Behind this door lies the lower goods bay of a delivery robot, with an opening 320 mm wide from 280 to 515 mm above the floor. The door rises 280 mm to open, passing behind another door. With the datum at the robot's centre and y pointing back, its steel carrier has its front face at y = −223.2 and four M3 screws at x = ±100, heights 325 and 521. Ahead, the other door's screw heads pass at y = −233.8, and its carrier's legs at x = ±200.5. Behind, the bay's rim reaches y = −216, and the frame's face is at y = −186. A fixed sill ends at height 263. The robot's outline is 420 mm wide and reaches y = −245, with 75 mm corners. A guest may pull the lower edge with 100 N. Light weight saves motor force. Production is 3,000 a year, for indoor use.

The space between its own carrier and the other door's screws fixes where this door runs: its face is at y = −230, which leaves 3.8 mm to the screw heads in front. At 3,000 a year it is moulded in ABS with a 3 mm wall, then painted.

Its sides curl back round 60 mm corners to y = −187.5, just short of the frame. They close the bay from the sides and stiffen the sheet. It runs from 265 to 561 mm, so it overlaps the opening above and below.

A pull of 100 N at the lower edge acts 60 mm from the nearest screws. On the flat 270 mm alone that is 6,000 / 405 = 15 MPa, which ABS stands. Four low bosses reach back to the carrier and hold melted-in M3 inserts, so no screw shows in front. The upper and lower edges lean by 1 degree for the mould.

The part in build123d (millimetres):

```python
"""Lower door."""

import functools
import math
from build123d import *

SIDES = (1, -1)  # +x first, then -x
UP = (0, 0, 1)
EAST = (1, 0, 0)
BACK = (0, 1, 0)
UNDER = (Align.CENTER, Align.CENTER, Align.MAX)
HALF_W, HALF_L, CORNER, HEIGHT = 210, 245, 75, 1000
WALL = 3
BOSS_DRAFT = 0.6
HEAD_STEP = 12
HEAD_STEP_Y = (-228, -210)
DOORS = ("lower", "upper")
DOOR_INSET, DOOR_EDGE = {"lower": 15, "upper": 0}, -187.5
DOOR_Z = {"lower": (265, 561), "upper": (546, 899)}
DOOR_SCREW_X, DOOR_SCREW_Z, DOOR_INSERT_DEEP = 100, {"lower": (325, 521), "upper": (600, 840)}, 4.7
CARRIER_T = 2.66
RAIL_TOP = 13
SLIDER_T = 5.5
FRAME_X = 167


def tan(degrees):
    return math.tan(math.radians(degrees))


def at(point, z=UP, x=None):
    """A place at point, with its own z along z."""
    return Location(Plane(point, x_dir=x or (BACK if abs(z[0]) > 0.9 else EAST), z_dir=z))


SLIDER_X = FRAME_X + RAIL_TOP
LEG_X = {d: SLIDER_X + SLIDER_T + DOOR_INSET["lower"] - DOOR_INSET[d] for d in DOORS}  # inside of each carrier's legs
CARRIER_FACE = {d: LEG_X[d] + CARRIER_T + HALF_L - HALF_W for d in DOORS}


@functools.cache
def column(inset=0, z0=0, z1=HEIGHT):
    """The robot's plan, set in by inset, from z0 to z1."""
    with BuildPart() as body:
        with BuildSketch(Plane.XY.offset(z0)):
            RectangleRounded(2 * (HALF_W - inset), 2 * (HALF_L - inset), CORNER - inset)
        extrude(amount=z1 - z0)
    return body.part


def across(points):
    """An outline in y and z, drawn right across the robot."""
    with BuildPart() as body:
        with BuildSketch(Plane.YZ):
            Polygon(*points, align=None)
        extrude(amount=2 * HALF_W, both=True)
    return body.part


def taper(d, length, draft=BOSS_DRAFT):
    """A drafted peg: d across at z = 0, running to z = -length."""
    with BuildPart() as peg:
        Cone(d / 2 + length * tan(draft), d / 2, length, align=UNDER)
    return peg.part


which = "lower"

inset, (z0, z1) = DOOR_INSET[which], DOOR_Z[which]
face, lean = inset - HALF_L, lambda y: (y + HALF_L - inset) * tan(1)
top = [(DOOR_EDGE, z1 - lean(DOOR_EDGE))]
if which == "upper":  # its top corners drop with the cover's seam
    a, b = HEAD_STEP_Y
    top = [(DOOR_EDGE, z1 - HEAD_STEP - lean(DOOR_EDGE)), (b - 0.5, z1 - HEAD_STEP - lean(b)), (a - 0.5, z1 - lean(a))]
seats = [at((s * DOOR_SCREW_X, -CARRIER_FACE[which], z), BACK) for s in SIDES for z in DOOR_SCREW_Z[which]]
with BuildPart() as leaf:
    add(column(inset))
    add(column(inset + WALL), mode=Mode.SUBTRACT)
    add(across([(face - 1, z0 + lean(face - 1)), (DOOR_EDGE, z0 + lean(DOOR_EDGE)), *top, (face - 1, z1 - lean(face - 1))]), mode=Mode.INTERSECT)
    with Locations(*seats):
        add(taper(7.6, 6, 1))
        Cylinder(2, DOOR_INSERT_DEEP, align=UNDER, mode=Mode.SUBTRACT)  # for M3 inserts

result = leaf.part
```
